- This is the front half, 0° to 180°, of the upper wall of a satellite's pressure hull.
- The rear half meets it along both straight edges. It is 1110 mm outside.
- Rings meet it at the bottom (height 0) and at 898 mm. Their edges are 1100 to 1112 mm across at the bottom, and 1060 to 1112 mm at the top.
- Two lifting bosses with 80 mm shanks pass through at 45° and 85°, 805 mm up.
- A 6.35 mm doubler lies behind them, from 32° to 98° and from 688 mm to the top.
- A guard rail's feet and an earthing boss stand on the outside and need no openings.
- Loads: nitrogen at up to 1.2 bar; 3.4 kN on each boss when the satellite is lifted; a share of 10 kN pressing down at launch.
- Needed: four a year.

A half shell keeps the blank to 1740 x 898 mm, where a full turn would need a sheet 3.5 m long. The price is a second straight weld.

The material is 5052-H32, because the piece is rolled and then welded on all four sides. At 2.28 mm the gas brings 0.12 × 554 / 2.28 = 29 MPa. The launch load is small beside that: 10 kN over the full ring's 7900 mm² is 1.3 MPa.

Lifting is the local problem. Sheet this thin would buckle round a boss, so the doubler takes that load up to the ring, and the barrel only needs two clean holes. They are laser cut in the flat with 0.2 mm of room round the shanks. Their outline allows for the curve, so the bosses stand square to the wall.

CAD program (CadQuery, mm):

```python
"""Upper barrel."""

import math
import cadquery as cq

SKIN = 2.28
HULL_R = 555
Z_MID = 1853
Z_TOP_RING = 2953
Z_UPPER = Z_MID + 202
UPPER_H = Z_TOP_RING - Z_UPPER
BOSS_D, BOSS_Z, BOSS_AT = 80, 2860, (45, 85)


def way(azimuth):
    a = math.radians(azimuth)
    return cq.Vector(math.cos(a), math.sin(a), 0)


def nozzle_outline(d, radius, wall, count=36):
    """(Angle, height) round the hole through which a tube of d passes a barrel."""
    turns = [2 * math.pi * k / count for k in range(count)]
    return [(math.asin((d / 2 + 0.2) * math.cos(t) / (radius - wall)), (d / 2 + 0.2) * math.sin(t)) for t in turns]


UPPER_NOZZLES = [(BOSS_D, at, BOSS_Z - Z_UPPER) for at in BOSS_AT]
radius = HULL_R
height = UPPER_H
arc = 180
nozzles = UPPER_NOZZLES
wall = SKIN

part = (
    cq.Workplane("XZ")
    .moveTo(radius - wall, 0)
    .rect(wall, height, centered=False)
    .revolve(arc, (0, 0, 0), (0, 1, 0))
)

for d, azimuth, z in nozzles:
    wires = []
    for reach in (0.85 * radius, 1.05 * radius):
        plane = cq.Plane(
            origin=way(azimuth) * reach + cq.Vector(0, 0, z),
            xDir=way(azimuth + 90),
            normal=way(azimuth),
        )
        points = [(reach * math.tan(a), h) for a, h in nozzle_outline(d, radius, wall)]
        wires.append(cq.Workplane(plane).spline(points, periodic=True, makeWire=True).val())
    part = part.cut(cq.Workplane(obj=cq.Solid.makeLoft(wires, True)))

result = part
```
